A conduit with a laser fibre runs outside a robot arm and must stay clear of the motors and the elbow as they swing. One support stands on the back of the moving arm.

Datum: a point on the arm's flat cast pad, y along the pad.

- The pad is 26 mm wide and runs from y −20 to y 74. The aluminium wall under it is 13 mm thick.
- The conduit's clip has one M6 hole. It lies on a face parallel to the pad, 307 mm above it, at y −177. The conduit's centre lies 18 mm above that face, at y −204.
- The conduit may tug with 100 N in any direction.
- It must come off from outside when the conduit is changed.
- 300 a year.

The clip lies well to the side of the pad, so the post leans. A straight column at 30° reaches it in 355 mm; an upright post with a side arm would need a second joint or a corner.

The whole outline lies in one plane. The post is milled from 6061-T6 plate 20 mm thick, and its holes are then drilled. The tip is cut 30° off square to the column, which brings the clip's face back parallel to the pad.

The column is 30 mm wide. The conduit lies 384 mm out along the column's line, so a 100 N pull across the thin side gives 100 × 384 / (30 × 20² / 6) = 19 MPa, far below what the alloy bears.

A leaning post wants to tip over, so a toe 16 mm thick runs out to y 70, away from the lean. Two M8 screws at y 36 and 60 hold it down where a key reaches them. A 10 mm fillet eases the corner between column and toe. The toe is weaker than the column: a 100 N pull that lifts the heel acts 398 mm from the first screw, and across that screw's 9 mm hole it gives up to 100 × 398 / ((20 − 9) × 16² / 6) = 85 MPa. That is about a third of the 240 MPa at which 6061-T6 yields, so the toe holds.

The part in CadQuery (millimetres):

```python
"""Arm post."""

import math
import cadquery as cq

CLEAR_D = {3: 3.4, 4: 4.5, 5: 5.5, 6: 6.6, 8: 9, 10: 11, 12: 13.5}

POST_W, POST_T, POST_TOE, POST_FILLET, POST_SPOTS = 30, 20, (70, 16), 10, [(36, 0), (60, 0)]
LEAN, LENGTH, SLANT = 30, 355, -30

# The M6 tapped hole in the tip
TAP_D, TAP_CORE, TAP_DEPTH, TAP_DRILLED = 6, 5, 12, 15

# The post lies along its own X, with its toe toward Y.
(toe, high), half = POST_TOE, POST_W / 2
lean, slant = math.radians(LEAN), math.radians(SLANT)
foot, step = half / math.cos(lean), high * math.tan(lean)


def from_foot(y, z):
    """A point of the side view, from y along the foot and z above it."""
    return (z * math.cos(lean) - y * math.sin(lean), y * math.cos(lean) + z * math.sin(lean))


corners = [from_foot(y, z) for y, z in ((foot - step, high), (toe, high), (toe, 0), (-foot, 0))]
corners += [(LENGTH + y * math.tan(slant), y) for y in (-half, half)]

column = (
    cq.Workplane("XY")
    .polyline(corners)
    .close()
    .extrude(POST_T / 2, both=True)
    .edges(cq.selectors.NearestToPointSelector((*corners[0], 0)))
    .fillet(POST_FILLET)
)

# Clearance holes through the toe
foot_plane = cq.Plane(
    origin=(0, 0, 0),
    xDir=(-math.sin(lean), math.cos(lean), 0),
    normal=(math.cos(lean), math.sin(lean), 0),
)
holes = cq.Workplane(foot_plane).pushPoints(POST_SPOTS).circle(CLEAR_D[8] / 2).extrude(high)

# Tapped hole, square to the slanted tip
r, c = TAP_D / 2, TAP_CORE / 2
tap = (
    cq.Workplane("XY", origin=(LENGTH, 0, 0))
    .transformed(rotate=(0, 0, -SLANT - 90))
    .polyline([(0, 0), (r, 0), (r, -TAP_DEPTH), (c, -TAP_DEPTH), (c, -TAP_DRILLED), (0, -TAP_DRILLED - 0.6 * c)])
    .close()
    .revolve(360, (0, 0, 0), (0, 1, 0))
)

result = column.cut(holes).cut(tap)
```
